This hub joins a robot mower's cutting disc to its motor shaft. Heights are from the face on which the disc lies, upward to the motor.

- Shaft: 8 mm, with two flats 6 mm across from height 1.1 to 9.8 mm, where they end in shoulders. Its end has an M4 thread.
- Disc, below: three 4.4 mm holes on a 24 mm circle, and a closed central socket, 12.1 mm across and 2.4 mm deep.
- Fixed parts start at height 10.8 mm, and at 7.7 mm outside a radius of 17 mm.
- 2,800 rpm; 0.4 N m peak torque, in both directions.
- It must run true, come off for service, and not work loose.
- Wet grass. 20,000 a year.

Running true at 2,800 rpm means that face, spigot and bore should be cut in one chucking, so the hub is turned, from 6061-T6 aluminium. It is 32 mm across and 9.8 mm high, 1 mm clear of the fixed parts. Its top face bears on the shaft's shoulders and so sets the disc's tilt; it must be faced parallel to the disc's face, not left as parted off.

The bore is broached to the shaft's two flats with 0.04 mm of play. At 0.4 N m each flat presses with about 113 N on half its width, 23 mm², or 5 MPa. No key or grub screw is needed.

An M4 screw in the shaft's end draws the hub up against the shoulders. Its head and washer lie in a well 3 mm deep and end level with the 12 mm spigot. The spigot centres the disc, and the socket's floor then lies 0.2 mm under the screw head. That floor does not stop the screw from backing out: it is fixed to the hub, and hub and disc would slide down the shaft's flats with the screw. Three tapped M4 holes take the disc's screws, with the hub's full height for thread. These three and the end screw need a locking patch on their threads: nothing else keeps them from working loose, and the end screw alone holds hub and disc on the shaft.

The part in CadQuery (millimetres):

```python
"""Disc hub. z = 0 is the face on which the disc lies. The shaft's two flats drive it, and the end screw, tightened to 1 N m, holds it up against their shoulders."""

import cadquery as cq

HUB_PCD = 24
BLADE_SHAFT_D = 8
BLADE_START = 180
HUB_D = 32
HUB_HEIGHT = 9.8
HUB_SPIGOT = 12
HUB_NOSE, HUB_WELL, HUB_SEAT, HUB_DRILL, HUB_FLATS, HUB_PLAY = 2.2, 9.4, 0.8, 5.9, 6, 0.04  # the end screw and its washer lie in the spigot's well
HUB_PROFILE = [(HUB_WELL / 2, -HUB_NOSE), (HUB_SPIGOT / 2 - 0.4, -HUB_NOSE), (HUB_SPIGOT / 2, 0.4 - HUB_NOSE), (HUB_SPIGOT / 2, 0), (HUB_D / 2 - 0.4, 0), (HUB_D / 2, 0.4), (HUB_D / 2, HUB_HEIGHT),
               (HUB_DRILL / 2, HUB_HEIGHT), (HUB_DRILL / 2, HUB_SEAT), (HUB_WELL / 2, HUB_SEAT)]


def flatted(d, flats, height):
    return cq.Workplane("XY").circle(d / 2).extrude(height).intersect(cq.Workplane("XY").box(2 * d, flats, 3 * height))


holes = cq.Workplane("XY", origin=(0, 0, -1)).polarArray(HUB_PCD / 2, BLADE_START, 360, 3).circle(4 / 2).extrude(13)

hub = (
    cq.Workplane("XZ")
    .polyline(HUB_PROFILE)
    .close()
    .revolve(360, (0, 0, 0), (0, 1, 0))
    .cut(flatted(BLADE_SHAFT_D + HUB_PLAY, HUB_FLATS + HUB_PLAY, HUB_HEIGHT))
    .cut(holes)
)

result = hub
```
